Coarse litter thrown rearward by a robot's brush roller needs a container that staff pull out to the right by hand. It slides into a bay: in side view (y rearward, z from the floor) the floor is at z 24.5, the rear wall at y 27.5, a ramp's back at about y -69 with its crest at z 52, and a screw port hangs down to z 93.8 in the upper rear corner. Along x, the left end is a steel plate at 203 mm from the centre; the right end is open at -203 mm, from a side plate's edge at y -68.5 to the rear wall and up to the roof, which lies between z 101.5 and 104. This end has to be closed, because suction air is drawn through a 33 mm hole in the bay's roof. Litter weighs up to about 1 kg and holds sharp grit. It must stay put while driving. Make 2,000 a year.

The tray fills its bay: about 93 mm deep, with its rim at z 92.5, just under the screw port. Moulded ABS gives the trough with its 2 mm walls, the end wall and the grip in one piece, all drawn upward with draft. The part is over 400 mm long and thin, so two sprues under the floor fill it.

The front wall is cut down to z 50, 2 mm below the ramp's crest, so litter drops in without catching on an edge. The price is volume: below that mouth the tray holds only about 0.8 L.

The right end wall is larger than the trough and rises to z 104. It lies against the end of the bay and closes it against false air. For that it is 3 to 3.5 mm thick, with its inner face at x -203.2 at the top, 0.2 mm from the roof's end. At the trough's 2 mm, that face would stand at x -204.5 and leave a slot 1.5 mm wide and 89 mm long beside the roof's end. That is 1.3 cm², about a sixth of the suction hole. The price is that this wall cools slowest in the mould. Along its front edge a running gap of 0.6 to 1.3 mm to the side plate remains, and its draft leaves up to 0.85 mm at the foot of the bay's rear wall. A fin stands out from it by about 20 mm to pull by.

The left wall ends 3 mm short of the steel plate. A 3 mm magnet bonded there holds the tray, with no latch to work.

The model, in build123d:

```python
"""Litter tray."""

import math
from build123d import *

CUT = Mode.SUBTRACT


def spot(axis, at, p):
    """A point from its place along an axis and its two other coordinates, in the order x, y, z."""
    return Vector(*{"x": (at, p[0], p[1]), "y": (p[0], at, p[1]), "z": (p[0], p[1], at)}[axis])


def outline(axis, at, corners):
    """A closed wire square to an axis. A corner's third number is its radius."""
    points, stops = [spot(axis, at, c) for c in corners], []
    for k, (p, c) in enumerate(zip(points, corners)):
        if len(c) < 3 or not c[2]:
            stops.append((p, None, p))
            continue
        back, on = (points[k - 1] - p).normalized(), (points[(k + 1) % len(points)] - p).normalized()
        half = math.acos(back.dot(on)) / 2
        stops.append((p + back * (c[2] / math.tan(half)), p + (back + on).normalized() * (c[2] / math.sin(half) - c[2]), p + on * (c[2] / math.tan(half))))
    edges = []
    for (a, mid, b), following in zip(stops, stops[1:] + stops[:1]):
        if mid is not None:
            edges.append(Edge.make_three_point_arc(a, mid, b))
        if (following[0] - b).length > 1e-6:
            edges.append(Edge.make_line(b, following[0]))
    return Wire(edges)


def prism(axis, a, b, corners):
    return Solid.extrude(Face(outline(axis, a, corners)), spot(axis, b - a, (0, 0)))


def taper(axis, *stations):
    """A ruled body through (place, corners) stations."""
    return Solid.make_loft([outline(axis, at, corners) for at, corners in stations], ruled=True)


def rect(u0, u1, v0, v1, r=0):
    return [(u0, v0, r), (u1, v0, r), (u1, v1, r), (u0, v1, r)]


def about(u, v, wide, high, r=0):
    return rect(u - wide / 2, u + wide / 2, v - high / 2, v + high / 2, r)


def pad(axis, a, b, corners, mode=Mode.ADD):
    """Feature: an outline extruded along an axis from a to b."""
    extrude(Face(outline(axis, a, corners)), amount=abs(b - a), dir=spot(axis, b - a, (0, 0)).normalized(), mode=mode)


ROLLER = (-120, 44)
HEAD_HALF = 203
HEAD_REAR = 30
HEAD_TOP = 104
HEAD_FLOOR = 22
HEAD_WALL = 2.5
SPILL_Z = 52
RAMP_R = 45.6
RAMP_TO = 77


def round_roller(angle, r, along=0):
    """A (y, z) point r from the roller's axis, and along the tangent from there."""
    s, c = math.sin(math.radians(angle)), math.cos(math.radians(angle))
    return ROLLER[0] + r * s + along * c, ROLLER[1] - r * c + along * s


CREST = (SPILL_Z - round_roller(RAMP_TO, RAMP_R)[1]) / math.sin(math.radians(RAMP_TO))
SPILL_Y = round(round_roller(RAMP_TO, RAMP_R, CREST)[0])
TRAY, TRAY_SPILL = (-199.5, 200, SPILL_Y + 4, HEAD_REAR - 4, HEAD_FLOOR + HEAD_WALL, 92.5), SPILL_Z - 2


def tray_form(depth):
    x0, x1, y0, y1, z0, z1 = TRAY
    box = lambda d, r: rect(-HEAD_HALF - 3.4 + 0.7 * depth + d, x1 - d, y0 + d, y1 - d, r)  # the right end is thicker, so that the hollow stops short of the end wall's face
    return taper("z", (z0 + depth, box(depth + 0.9, 3.5 - depth)), (z1 + 20 + depth, box(depth - 0.25, 3.5 - depth)))


def tray_mouth(more=0):
    """The low front wall, toward the roller."""
    return prism("y", SPILL_Y - 20, TRAY[2] + 6, [(-190 - more, TRAY_SPILL - more, 8), (188 + more, TRAY_SPILL - more, 8), (194 + more, 130), (-196 - more, 130)])


x0, x1, y0, y1, z0, z1 = TRAY
x = -HEAD_HALF
with BuildPart() as tray:
    add(tray_form(0))
    pad("z", z1, 150, about(0, 0, 600, 600), CUT)
    add(taper("z", (z0, rect(x - 2.45, x - 0.85, y0 - 0.2, y1 + 3)), (z1, rect(x - 3.45, x - 0.02, y0 - 0.9, y1 + 3.7))))  # the end wall, which closes the bay
    add(taper("z", (z1, rect(x - 3.45, x - 0.02, y0 - 0.9, y1 + 3.7)), (HEAD_TOP, rect(x - 3.25, x - 0.2, y0 - 0.7, y1 + 3.5))))
    add(taper("z", (45, rect(x - 22, x - 2, -23, -21.2)), (z1, rect(x - 24, x - 2, -23.5, -20.7))))  # a fin to pull it by
    add([tray_form(2), tray_mouth()], mode=CUT)

result = tray.part
```
